- 200,000 a year, for the slip clutch of a walking toy.
- This piece turns the crankshaft. It takes up to 88 mN m from a sliding hub and backs up the clutch spring. It must not slide itself.
- Datum: shaft axis, z toward the hub.
- Shaft: 4 mm across, with a flat 1.4 from the axis along its whole length.
- Behind: the end face of a crank at z = -6.15 takes the thrust.
- Spring: 6.0 inside, 7.4 outside; 5.35 long in place, with its far end on the hub at z = 1.4; 10 N.
- Hub: a rim 10.4 across from z = 1.4 to 2.9, with three notches 2.7 wide at 120°, open outward from radius 3.65. Its sleeve, 5.8 across, ends at z = -0.6. In slipping, all of it moves 0.6 toward this piece.
- The gear's dogs begin at z = 2.9.
- Room: 11.5 mm in diameter.

A cup does both jobs: its floor seats the spring at z = -3.95 and its rim carries the torque. Three fingers 2.5 wide rise from the rim at z = 0.4 to 2.6. They reach well into the hub's notches and stop 0.3 short of the gear's dogs. The rim leaves 0.4 under the hub when that has moved back.

At 88 mN m each finger takes 88 / (3 × 4.6) = 6.4 N. Over 2.2 mm, on a root 2.5 by 1.2, that is about 11 MPa, easy for nylon.

Inside the cup a sleeve of 5.8 centres the spring. With the floor it gives the flatted bore a length of 4.6, of which 4.3 bears on the shaft's flat. The bore flares only at the foot, over 0.3. The assembly order slides this piece on last, fingers first, and so the shaft meets the other end, which has 0.03 of play and no flare. Change the order: push the shaft in from the foot, and then put on the spring, the hub and the gear from the other end.

PA6 is tough at the key and runs well against an acetal hub. The outside narrows toward the fingers and the cup widens, so it moulds with a straight pull.

The model, in CadQuery:

```python
"""Clutch driver. A cup round the spring, keyed to the crankshaft's flat; it does not slide. The hub slides on its three fingers."""

from math import radians, sqrt, tan
import cadquery as cq

SHAFT_D = 4
SHAFT_FLAT = 1.4
CRANK_Z = 6.15  # inner end
DOG_ARC = 26
CLUTCH_D = 10.4
CLUTCH_SLEEVE_D = 5.8
CLUTCH_CUP_D = 7.9
CLUTCH_FINGERS, CLUTCH_FINGER_W, DRIVER_Z = 3, 2.5, (-3.95, -1.55, 0.4, 2.6)


def dee(z, play=0.0):
    """The crankshaft's section at height z, with its flat toward +y."""
    r, flat = (SHAFT_D + play) / 2, SHAFT_FLAT + play / 2
    x = sqrt(r**2 - flat**2)
    return cq.Workplane("XY", origin=(0, 0, z)).moveTo(-x, flat).threePointArc((0, -r), (x, flat)).close().val()


def dee_bore(*steps):
    """A cutter through that section at several (height, play)."""
    return cq.Workplane(obj=cq.Solid.makeLoft([dee(*step) for step in steps], True))


def clutch_fingers(z0, z1):
    """They stand between the hub's dogs."""
    return (
        cq.Workplane("XY", origin=(0, 0, z0))
        .polarArray(CLUTCH_D / 2, DOG_ARC + 180 / CLUTCH_FINGERS, 360, CLUTCH_FINGERS)
        .rect(CLUTCH_D - CLUTCH_CUP_D + 0.6, CLUTCH_FINGER_W)
        .extrude(z1 - z0)
    )


seat, sleeve, rim, tip = DRIVER_Z
foot, r = -CRANK_Z, CLUTCH_SLEEVE_D / 2
outer, inner = (CLUTCH_D + 0.1) / 2, (CLUTCH_CUP_D - 0.1) / 2
draft = tan(radians(0.55))

# the cup, with the sleeve standing in it
driver = (
    cq.Workplane("XZ")
    .polyline([
        (0, foot),
        (outer, foot),
        (outer - (tip - foot) * draft, tip),
        (inner + (tip - seat) * draft, tip),
        (inner, seat),
        (r, seat),
        (r - 0.03, sleeve - 0.3),
        (r - 0.2, sleeve),
        (0, sleeve),
    ])
    .close()
    .revolve(360, (0, 0, 0), (0, 1, 0))
)

# above the rim only the fingers remain
gaps = (
    cq.Workplane("XY", origin=(0, 0, rim))
    .circle((CLUTCH_D + 1) / 2)
    .extrude(tip + 1 - rim)
    .cut(clutch_fingers(rim, tip + 1))
)

result = driver.cut(gaps).cut(dee_bore((foot - 0.1, 0.7), (foot + 0.3, 0.1), (sleeve, 0.03)))
```
